Design the plate from which a drone's stabilised camera hangs. It floats on rubber and keeps the rotors' shake away from the picture.

From the pan axis, x right and y back:
- Four damper balls at (±23, ±16). Their necks are 6 mm in diameter and hold a 1.5 mm sheet; their lips are 8.4 mm across.
- The pan motor's housing is below, held by three M2 screws from above on a 7 mm radius, at 30, 150 and 270 degrees.
- A nylon bush, 6 mm outside, lies on the axis for the twisting leads. The motor's own lead, 1.8 mm thick, comes up at (0, 7).
- A control board is above, on M2 screws at (±12.5, ±11).

About 130 g hangs from the plate; allow for 5 g in a rough landing. It is built 300 times a year.

At 5 g the camera pulls with 6.4 N, or 1.6 N a damper, so strength decides little here. The dampers' necks ask for 1.5 mm. I take phenolic laminate, which is light and can't short the board just above it. All features are through holes, so the plate is routed.

The damper holes are 6 mm, and each sits in an ear with 2.5 mm of sheet outside the hole. The damper's lip needs that to bear on. This makes the plate 57 x 43 mm. Between the ears the sides are drawn in to 34 mm across, because the sheet there carries nothing.

The middle stays whole round the motor: a 6 mm hole for the bush, 3.2 mm for the motor's lead so that it passes without rubbing, and 2.2 mm holes for the three motor screws and the board's four.

The model, in build123d:

```python
"""Gimbal plate."""

import math
from build123d import *

CLEAR = {1.6: 1.8, 2: 2.2, 2.5: 2.7, 3: 3.2}
MOUNT_T = 1.5
DAMPER_NECK = 6
DAMPERS = [(x, y) for x in (-23, 23) for y in (-16, 16)]
DRIVER_HOLES = [(x, y) for x in (-12.5, 12.5) for y in (-11, 11)]
LEAD_AT, LEAD_HOLE = (0, 7), 3.2  # the pan motor's own lead comes up here
STATOR_SCREWS = [(7 * math.cos(math.radians(a)), 7 * math.sin(math.radians(a))) for a in (30, 150, 270)]
WIRE_WAY = 6


def outline(*corners):
    """A polygon; a corner's third number is its radius."""
    points, ends, edges = [Vector(c[0], c[1]) for c in corners], [], []
    for corner, before, p, after in zip(corners, points[-1:] + points, points, points[1:] + points[:1]):
        back, on, r = (before - p).normalized(), (after - p).normalized(), corner[2] if len(corner) > 2 else 0
        half = math.radians(back.get_angle(on)) / 2
        ends.append((p + back * (r / math.tan(half)), p + on * (r / math.tan(half))))
        if r:
            edges.append(Edge.make_three_point_arc(ends[-1][0], p + (back + on).normalized() * (r / math.sin(half) - r), ends[-1][1]))
    edges += [Edge.make_line(a[1], b[0]) for a, b in zip(ends, ends[1:] + ends[:1])]
    face = Face(Wire(edges))
    return face if face.normal_at().Z > 0 else -face


def quartered(*corners):
    """An outline that is symmetric both ways, from its first quarter, anticlockwise."""
    half = [*corners, *[(-x, y, r) for x, y, r in corners[::-1]]]
    return outline(*half, *[(-x, -y, r) for x, y, r in half])


with BuildPart() as plate:
    with BuildSketch():
        add(quartered((17, 4, 4), (28.5, 11.5, 3), (28.5, 21.5, 4.5), (20.5, 21.5, 3), (16, 17.5, 2), (13, 20.5, 2)))
        Circle(WIRE_WAY / 2, mode=Mode.SUBTRACT)
        with Locations(LEAD_AT):
            Circle(LEAD_HOLE / 2, mode=Mode.SUBTRACT)
        with Locations(*DAMPERS):
            Circle(DAMPER_NECK / 2, mode=Mode.SUBTRACT)
        with Locations(*STATOR_SCREWS, *DRIVER_HOLES):
            Circle(CLEAR[2] / 2, mode=Mode.SUBTRACT)
    extrude(amount=MOUNT_T)

result = plate.part
```
